- Closes the back of a robot joint's motor; holds the shaft's rear bearing, a brake and a circuit board.
- Datum: the motor's back face; distances run rearward.
- Motor tube: bore 60, outside 72, ends at 11 mm; three M2 threads on a 66 mm circle at 90°, 210° and 330°.
- Bearing 17 × 23 × 4: front face at 3.5 mm, pushed rearward with 15 N; its outer ring stands still.
- Brake: a ring of 56 mm with a 26 mm bore, mounting face at 9.5 mm, three M2 threads on a 50 mm circle from 45°; 0.8 N m.
- Board: 72 mm across, front face at 17 mm, on the tube's three screws.
- Turning encoder hub: 20 mm across from 8 to 9 mm, 22 to 12.5 mm, then 25 to 15.3 mm.
- Motor leads in a 4 mm sleeve, 33 mm off the axis at 270°, turn inward to the board. Brake lead: 1.2 mm, 16 mm off the axis at 0°.
- 400 a year.

Bearing, brake and motor tube must share one axis, so this is a turned piece of 6061, drilled and slotted afterwards.

A short spigot of 59.97 mm centres it in the motor tube. The bearing sits in a boss that reaches forward through the brake's bore, which saves the length of a separate seat. The boss is 25.8 mm outside and leaves 1.4 mm of wall round the bearing. A lip with a 21 mm bore stops the outer ring against the 15 N and lets the encoder's 20 mm hub through.

The wall behind the brake is 2.5 mm thick, enough for countersunk M2 heads, so nothing stands up toward the encoder disc.

The rim is 6 mm deep and carries the board on three bosses. Between them it is cut back by 4 mm, which gives the motor leads their way from the rim inward to the board.

CAD program (FreeCAD, mm):

```python
"""Large rear housing. Carries the brake, the rear bearing in a boss within the brake, and the driver board."""

import math
import FreeCAD as App
import Part
from FreeCAD import Vector

CLEAR = {2: 2.4, 2.5: 2.9, 3: 3.4, 4: 4.5, 5: 5.5, 6: 6.6, 8: 9}
SUNK_HEAD = 2.24  # countersunk head, in diameters (ISO 10642)
SLIP = 0.03  # off the diameter of a spigot
BEARING_PLAY = 0.02  # on the diameter of the seat of a ring that stands still


class JointSize:
    def __init__(self, seat, stator_d, sleeve, brake):
        self.seat = seat  # bore of the link
        self.stator_d = stator_d
        self.sleeve = sleeve  # round the motor's three leads, where they pass the housings
        self.brake = brake  # diameter, and N m at the rotor

    body_d = property(lambda s: s.seat - 2)
    board_circle = property(lambda s: (s.body_d + s.stator_d) / 2)
    lead_at = property(lambda s: s.board_circle / 2)


LARGE = JointSize(seat=74, stator_d=60, sleeve=4, brake=(56, 0.8))
SCREW_SUNK = 0.15
ROTOR_BEARING = (17, 23, 4)  # 6703
WEB_BORE = 21
GLUE_GAP = 0.1
BRAKE_BORE = 26
BRAKE_SCREW = (2, 5)
BRAKE_LEAD_AT = 16
BRAKE_LEAD_HOLE = 2.5
REAR_SEAT = 3.5
REAR_FRONT = 9.5
HOUSING_END = 11
REAR_WALL = 12
BOARD_FRONT = 17
RELIEF_WIDE, RELIEF_DEEP, BOSS_WIDE = 10, 4, 5
BOARD_SCREW = 2
BOARD_SCREWS = 3
FLIP = App.Rotation(Vector(1, 0, 0), 180)


def circle_points(d, count, start=0):
    return [(d / 2 * math.cos(a), d / 2 * math.sin(a)) for a in (math.radians(start + 360 * k / count) for k in range(count))]


def half_section(profile):
    points = [Vector(r, 0, z) for r, z in profile]
    return Part.Face(Part.makePolygon(points + points[:1]))


def turned(profile):
    return half_section(profile).revolve(Vector(0, 0, 0), Vector(0, 0, 1), 360)


def sunk_hole(d, depth, above=0.01):
    """Clearance hole for a countersunk screw whose head lies SCREW_SUNK below z = 0."""
    rim, hole = SUNK_HEAD * d / 2 + SCREW_SUNK, CLEAR[d] / 2
    return turned([(0, above), (rim + above, above), (hole, hole - rim), (hole, -depth), (0, -depth)])


def board_screw_points(s):
    return circle_points(s.board_circle, BOARD_SCREWS, 90)


def rear_housing_profile(s):
    """z = 0 at the motor's back face and points forward, into the motor: distances rearward are negative."""
    c, spigot, bearing, boss, stop = 0.3, (s.stator_d - SLIP) / 2, (ROTOR_BEARING[1] + BEARING_PLAY) / 2, BRAKE_BORE / 2 - 0.1, -REAR_SEAT - ROTOR_BEARING[2]
    return [(bearing + c, -REAR_SEAT), (boss - c, -REAR_SEAT), (boss, -REAR_SEAT - c), (boss, -REAR_FRONT), (spigot - c, -REAR_FRONT), (spigot, -REAR_FRONT - c), (spigot, -HOUSING_END),
            (s.body_d / 2, -HOUSING_END), (s.body_d / 2, c - BOARD_FRONT), (s.body_d / 2 - c, -BOARD_FRONT), (s.stator_d / 2, -BOARD_FRONT), (s.stator_d / 2, -REAR_WALL),
            (bearing, -REAR_WALL), (bearing, stop - 1), (WEB_BORE / 2, stop - 1), (WEB_BORE / 2, stop), (bearing, stop), (bearing, -REAR_SEAT - c)]


def relief_angles(s):
    """Between its three bosses the rim stands clear of the board."""
    half = math.degrees((RELIEF_WIDE + BOSS_WIDE) / s.board_circle)
    return [(90 + 120 * k + half, 210 + 120 * k - half) for k in range(BOARD_SCREWS)]


def relief(s, start, end):
    """Round-ended slot along the board's screw circle."""
    r, w = s.board_circle / 2, RELIEF_WIDE / 2

    def at(radius, angle, along=0):
        a = math.radians(angle)
        return Vector(radius * math.cos(a) - along * math.sin(a), radius * math.sin(a) + along * math.cos(a), -BOARD_FRONT)

    middle = (start + end) / 2
    arcs = [
        Part.Arc(at(r + w, start), at(r + w, middle), at(r + w, end)),
        Part.Arc(at(r + w, end), at(r, end, w), at(r - w, end)),
        Part.Arc(at(r - w, end), at(r - w, middle), at(r - w, start)),
        Part.Arc(at(r - w, start), at(r, start, -w), at(r + w, start)),
    ]
    return Part.Face(Part.Wire([arc.toShape() for arc in arcs])).extrude(Vector(0, 0, RELIEF_DEEP))


def brake_screw_points(s):
    return circle_points(s.brake[0] - 6, 3, 45)


def brake_screw_places(s):
    return [App.Placement(Vector(x, y, -REAR_WALL), FLIP) for x, y in brake_screw_points(s)]


def through_hole(x, y, radius):
    return Part.makeCylinder(radius, BOARD_FRONT, Vector(x, y, -BOARD_FRONT))


s = LARGE

part = turned(rear_housing_profile(s))

holes = [through_hole(x, y, CLEAR[BOARD_SCREW] / 2) for x, y in board_screw_points(s)]
holes.append(through_hole(BRAKE_LEAD_AT, 0, BRAKE_LEAD_HOLE / 2))
holes.append(through_hole(0, -s.lead_at, (s.sleeve + GLUE_GAP) / 2))
for hole in holes:
    part = part.cut(hole)

for place in brake_screw_places(s):
    part = part.cut(sunk_hole(BRAKE_SCREW[0], REAR_WALL - REAR_FRONT).transformed(place.toMatrix()))

for start, end in relief_angles(s):
    part = part.cut(relief(s, start, end))

result = part.removeSplitter()
Part.show(result)
```
